The door of our lab oven latches on a strike, an M8 stud screwed through the cabinet's 1 mm front sheet. Someone may tug the shut door with 150 N, and the thin sheet can't take that. Design the piece that leads the pull into the partition beside it.

From the cabinet's front left corner on the floor (x right, y back, z up): strike axis at x = 182, z = 371, pulling forward. The front sheet's inner face is y = 1. The partition, also 1 mm steel, runs back from there with its face at x = 145. Its own front flange is left out from z = 316 to 426. Insulation fills the space beyond x = 167, except for a notch 13 mm deep from the front sheet, z = 309 to 423, that reaches to x = 200.

The stud needs a DIN 929 M8 weld nut, with a 10.5 mm seat hole. We build 1,500 ovens a year.

The pull acts 37 mm from the partition, so the piece is an angle: one leg behind the front sheet, the other back along the partition. In 3 mm S235, 100 mm high, the bending stress is 150 × 37 / (100 × 3²/6) = 37 MPa. The 1 mm sheet alone would see nine times that.

The height leaves 5 mm to the partition's flange above and below. The front leg ends 16 mm past the strike, at x = 198, inside the notch. The rear leg runs 80 mm back, which gives room for a row of welds and a long base against the turning moment. At 3 mm thick it stays well inside the 22 mm between partition and insulation.

It is laser cut with its 10.5 mm nut hole and folded once. The nut is welded on the rear face, the brace is welded to both sheets, and all of it is coated with the cabinet.

The part in build123d (millimetres):

```python
"""Strike brace. Its origin is on the strike's axis, at the front sheet's inner face; x points right, y up and z forward."""

from build123d import *

T = 1
PLATE_T = 3
WELD_NUT = {4: (6, 9, 3.5), 5: (7, 10, 4), 8: (10.5, 14, 6.5)}  # DIN 929 by thread: hole, across flats, height
BAY = 144  # the partition's face toward the electrics
HANDLE_X = 174
HANDLE_Z = 403
STRIKE_AT = (8, -32)
BRACE_H = 100
RIGHT, LEFT, BACK, FRONT, UP, DOWN = (Vector(v) for v in [(1, 0, 0), (-1, 0, 0), (0, 1, 0), (0, -1, 0), (0, 0, 1), (0, 0, -1)])
CUT = Mode.SUBTRACT


def at(way, x, y, z):
    """An upright place whose z axis points that way."""
    return Plane((x, y, z), x_dir=RIGHT if way.Z else UP.cross(way), z_dir=way).location


STRIKE = at(FRONT, HANDLE_X + STRIKE_AT[0], 0, HANDLE_Z + STRIKE_AT[1])


def block(low, high, mode=Mode.ADD):
    with Locations(low):
        Box(*(Vector(high) - Vector(low)), align=Align.MIN, mode=mode)


def holes(places, d, reach=4):
    with Locations(*places):
        Cylinder(d / 2, 2 * reach, mode=CUT)


def flange(start, end, way, height, t=T, past=0):
    """A wall bent that way at an inside radius of t. start to end is its outer corner, with the sheet on the left; its flat runs on past both ends."""
    along = Vector(end) - Vector(start)
    plane = Plane(start, x_dir=way.cross(along), z_dir=along)
    with BuildPart() as wall:
        with BuildSketch(plane):
            with Locations((2 * t, 2 * t)):
                Circle(2 * t)
                Circle(t, mode=CUT)
            Rectangle(2 * t, 2 * t, align=Align.MIN, mode=Mode.INTERSECT)
        extrude(amount=along.length)
        with Locations(plane):
            block((0, 2 * t, -past), (t, height, along.length + past))
    add(wall.part)


with BuildPart() as brace:
    block((BAY + T - STRIKE.position.X + 2 * PLATE_T, -BRACE_H / 2, -PLATE_T), (16, BRACE_H / 2, 0))
    flange((BAY + T - STRIKE.position.X, -BRACE_H / 2, 0), (BAY + T - STRIKE.position.X, BRACE_H / 2, 0), DOWN, 80, PLATE_T)
    holes([(0, 0)], WELD_NUT[8][0])

result = brace.part
```
